A floor prop swings on an M6 screw beside a tripod's hub, and this fixed piece carries the screw. The hub's upright ridge has a radius of 10.2 mm, and its outermost line is 10.8 mm from the screw's axis; the piece's near face lies 4.0 mm to one side of the ridge's centre plane, against a washer. The prop's rod sweeps round the axis at a radius of 16 mm or more, and the screw brings up to 600 N upward; 2,400 a year, for damp and dusty sites.

A short plate welded edge-on to the hub is enough. It is 4.76 mm S355, laser-cut, 15 mm high and 19.1 mm long, and is coated with the hub.

The hole is 6.2 mm for the M6 screw, 7.5 mm from the free end. The rounded free corners reach 9.4 mm from the axis, well inside the rod's sweep.

From the hole the plate runs 11.6 mm to the hub, and touches it at the near face. The ridge curves away under the rest of the edge, which opens a groove for the weld.

The corners at the root are rounded by 3 mm too, which leaves 9 mm of straight edge. Even on that alone the bending stress is 600 x 11.6 / 64 = 109 MPa.

CAD program (CadQuery, mm):

```python
"""Backstop lug."""

from math import sqrt
import cadquery as cq

T_MAST = 1.9
T_LUG = 4.76
VEE_X = -56
COVER_R = 3
SPACER = 5.8
COVER_OUT = COVER_R + T_MAST
HUB_R = COVER_OUT + (SPACER - T_LUG) / 2
RIDGE_R = HUB_R + T_LUG
BACKSTOP_PIVOT = (-77, 87)

length = VEE_X - sqrt(RIDGE_R**2 - (T_LUG / 2 + 1.6) ** 2) - BACKSTOP_PIVOT[0]

result = (
    cq.Workplane("XY")
    .polyline([(-7.5, -7.5), (length, -7.5), (length, 7.5), (-7.5, 7.5)])
    .close()
    .extrude(T_LUG)
    .edges("|Z")
    .fillet(3)
    .faces(">Z")
    .workplane(origin=(0, 0, 0))
    .hole(6.2)
)
```
